Four equal arms make up the scissor of a lift table. From the hinge pin, 16 mm, the arm takes a 24 mm pivot sleeve at 500 mm and a 28 mm axle sleeve at 1000 mm, both welded in. At the hinge it straddles a block 20 mm thick with a 1.5 mm shim beside it; the block reaches 16 mm round the pin, and 9 mm behind the pin it rises to 32 mm. The arm swings from 13° to 56°. At 13°, a castor plate lies 18 mm below the hinge pin and reaches 47 mm past it, and the frame's end is 34 mm beyond the far axle. Overload bends the arm with up to 740 Nm at the pivot. That makes 4,000 arms a year.

Bending at mid-length calls for a tall section, and the hinge for two side walls. A 60 x 30 x 3 tube in S355 gives both: its walls stand 24 mm apart, enough for block and shim. At the pivot hole, 740 Nm / 5,000 mm³ is about 148 MPa, without counting the sleeve welded in; axial load adds a few tens.

The hinge end is milled into a fork. The top wall is cut away to 22 mm past the pin, so that the block's shoulder can pass when the arm is steep. Underneath, a taper runs back 100 mm at about 14°. With the arm down, this edge lies nearly level, about 14 mm below the pin and clear of the castor plate. An uncut corner would hang 44 mm down.

The holes lie 12 mm off the tube's middle. The far end stops 18 mm past the axle, which leaves 4 mm round the sleeve's hole and clears the frame.

The model, in CadQuery:

```python
"""Arm."""

import cadquery as cq

RAIL = (30, 60, 3, 4.5)
TUBE_W, TUBE_H, WALL = RAIL[:3]
PIN_OFF = 12  # hinges, pivots and axles lie this far off the middle of their tubes
ARM, ARM_TIP, NOSE_R, TAPER_L = 1000, 18, 14, 100
PIN_D = 16
SLEEVE_D = 24
LUG_D = PIN_D + 0.2  # pin holes that are drilled before welding and held in line by the jig
AXLE_SLEEVE_D = 28
ARM_HOLES = (0, LUG_D), (ARM / 2, SLEEVE_D + 0.2), (ARM, AXLE_SLEEVE_D + 0.2)


def make_tube(section, length):
    w, h, wall, r = section
    bore = cq.Workplane().box(length, w - 2 * wall, h - 2 * wall).edges("|X").fillet(r - wall)
    return cq.Workplane().box(length, w, h).edges("|X").fillet(r).cut(bore)


def nose_cutter():
    """What is milled off an arm's hinge end: the side walls are left as a fork over the hinge block."""
    top, bottom = TUBE_H / 2 - PIN_OFF, -TUBE_H / 2 - PIN_OFF
    edge = [(22, top + 18), (22, NOSE_R), (-NOSE_R, NOSE_R), (-NOSE_R, -11), (TAPER_L, bottom + WALL), (TAPER_L, bottom - 18)]
    nose_corners = cq.selectors.BoxSelector((-NOSE_R - 1, -1, -12), (-NOSE_R + 1, 1, NOSE_R + 1))
    inner_corners = cq.selectors.BoxSelector((21, -1, bottom + WALL - 1), (TAPER_L + 1, 1, NOSE_R + 1))
    return (
        cq.Workplane("XZ")
        .polyline([*edge[::-1], (-36, top + 18), (-36, bottom - 18)])
        .close()
        .extrude(TUBE_W, both=True)
        .edges("|Y")
        .edges(nose_corners)
        .fillet(13)
        .edges("|Y")
        .edges(inner_corners)
        .fillet(9)
    )


result = (
    make_tube(RAIL, NOSE_R + ARM + ARM_TIP)
    .translate(((ARM + ARM_TIP - NOSE_R) / 2, 0, -PIN_OFF))
    .cut(nose_cutter())
)
for x, d in ARM_HOLES:
    result = result.cut(cq.Workplane("XZ").center(x, 0).circle(d / 2).extrude(TUBE_W, both=True))
```
